- Needed: 500 a year, to lead air from a chiller's finned condenser into its round fan.
- Datum: centre of the condenser casing's open rear edge; x sideways, y rearward, z up.
- Casing: 403 mm wide and 500 high outside, in 1.5 mm steel. Its fins end at y -20.
- M4 clinch nuts sit in both casing sides at y -9, z ±190. Pipe bends stick out of the sides from y -41 forward.
- Fan: 350 mm air passage, 5.2 kg, 96 mm deep. Its flat ring, 366 mm across, needs a face to lie on; four M6 bolts enter from the rear on a 422 mm circle, at 45° to the axes.
- Room for this part and the fan: 180 mm behind the datum; one pipe crosses below the fan at y 130, z -215. On one side others stand at x 240; on the other a lagged pipe lies at x 210, and from y 48 rearward a lagged hose comes in to x 197, at the top to 173.
- Air: about 1,900 m³/h, up to 51 °C.

The fan's opening is 0.096 m², the core 0.20 m². With the fan plate close against the fins, more than half the core would lie outside the air stream. So the plate stands 44 mm behind the casing, about 64 mm from the fins, and the outer fins can feed the fan too.

It is one piece of 1.2 mm DC01, laser-cut, folded and powder-coated. The two side flanges are 63 mm deep: they lap the casing by 18 mm, enough for the M4 screws, and end 23 mm short of the pipe bends. Top and bottom flanges are 45 mm and stop at the casing's edge. Inside width is 403 mm, the same as the casing.

The hole is 356 mm, so its edge stays 3 mm outside the air passage, while the fan's ring still covers it by 5 mm all round. The four fan holes are 8.7 mm, for M6 clinch nuts, since nobody can hold a loose nut inside once the casing is on.

The model, in FreeCAD:

```python
"""Shroud.

The origin is the centre of the plate's rear face, 45 mm behind the datum; x sideways, y up, z rearward.
The constants for places keep the chiller's own axes, y rearward and z up, in which the datum lies at y -205, z 370."""

import math

import FreeCAD as App
import Part
from FreeCAD import Vector

HALF_D = 365
SHEET = 1.2
BASE_T = 3
M4_CLEAR = 4.5
M6_CLINCH = 8.7
FINS_X = 200
FINS_Y = (-345, -225)
Z_FINS = (120, 620)
END_PLATE = 1.5
CASING_Y = (SHEET + 2 - HALF_D, FINS_Y[1] + 20)  # the casing's front and rear edges; the rear one lies 20 behind the fins
Z_FAN = sum(Z_FINS) / 2
SHROUD_Y = -160
FAN_D = 350
FAN_PCD = 422
SHROUD_SCREWS = [(CASING_Y[1] - 9, Z_FAN + z) for z in (-190, 190)]
X, Z = Vector(1, 0, 0), Vector(0, 0, 1)
BOTH = (-1, 1)


def polar(r, angle, z=0):
    return Vector(r * math.cos(math.radians(angle)), r * math.sin(math.radians(angle)), z)


def corners(x, y):
    return [Vector(-x, -y, 0), Vector(x, -y, 0), Vector(x, y, 0), Vector(-x, y, 0)]


FAN_BOLTS = [polar(FAN_PCD / 2, a) for a in (45, 135, 225, 315)]


def flange(a, b, t, depth):
    """The sheet bent down from the edge a-b of a plate under z = 0, with an inside radius of t.
    depth: from the top of the plate to the flange's free edge."""
    along = b - a
    out = along.cross(Z)
    out.normalize()

    def point(u, v):
        return a + out * u + Z * v

    def bend(r):
        c = r * math.cos(math.radians(45))
        return Part.Arc(point(0, r - 2 * t), point(c, c - 2 * t), point(r, -2 * t)).toShape()

    profile = Part.Wire([
        bend(2 * t),
        Part.LineSegment(point(2 * t, -2 * t), point(2 * t, -depth)).toShape(),
        Part.LineSegment(point(2 * t, -depth), point(t, -depth)).toShape(),
        Part.LineSegment(point(t, -depth), point(t, -2 * t)).toShape(),
        bend(t),
        Part.LineSegment(point(0, -t), point(0, 0)).toShape(),
    ])
    return Part.Face(profile).extrude(along)


def rims(outline, t, depths):
    """Square flanges on the edges of an anticlockwise outline, by their depths; 0 leaves an edge plain."""
    return [flange(a, b, t, depth) for a, b, depth in zip(outline, outline[1:] + outline[:1], depths) if depth]


def pierced(outline, cutouts, t):
    """A plate under z = 0 with its cut-outs."""
    plate = Part.Face(Part.makePolygon(outline + outline[:1])).extrude(Z * -t)
    return plate.cut(cutouts)


def drills(places, d, direction, depth=2 * BASE_T):
    """Cutters for holes that go depth each way from their places."""
    return [Part.makeCylinder(d / 2, 2 * depth, place - direction * depth, direction) for place in places]


depth = SHROUD_Y - CASING_Y[1]
outline = corners(FINS_X + END_PLATE - SHEET, (Z_FINS[1] - Z_FINS[0]) / 2 - 2 * SHEET)
part = pierced(outline, drills([Vector(0, 0, 0)], FAN_D + 6, Z) + drills(FAN_BOLTS, M6_CLINCH, Z), SHEET)
part = part.multiFuse(rims(outline, SHEET, [depth, depth + 18] * 2)).removeSplitter()
part = part.cut(drills([Vector(s * FINS_X, z - Z_FAN, y - SHROUD_Y) for s in BOTH for y, z in SHROUD_SCREWS], M4_CLEAR, X))

result = part
Part.show(result)
```
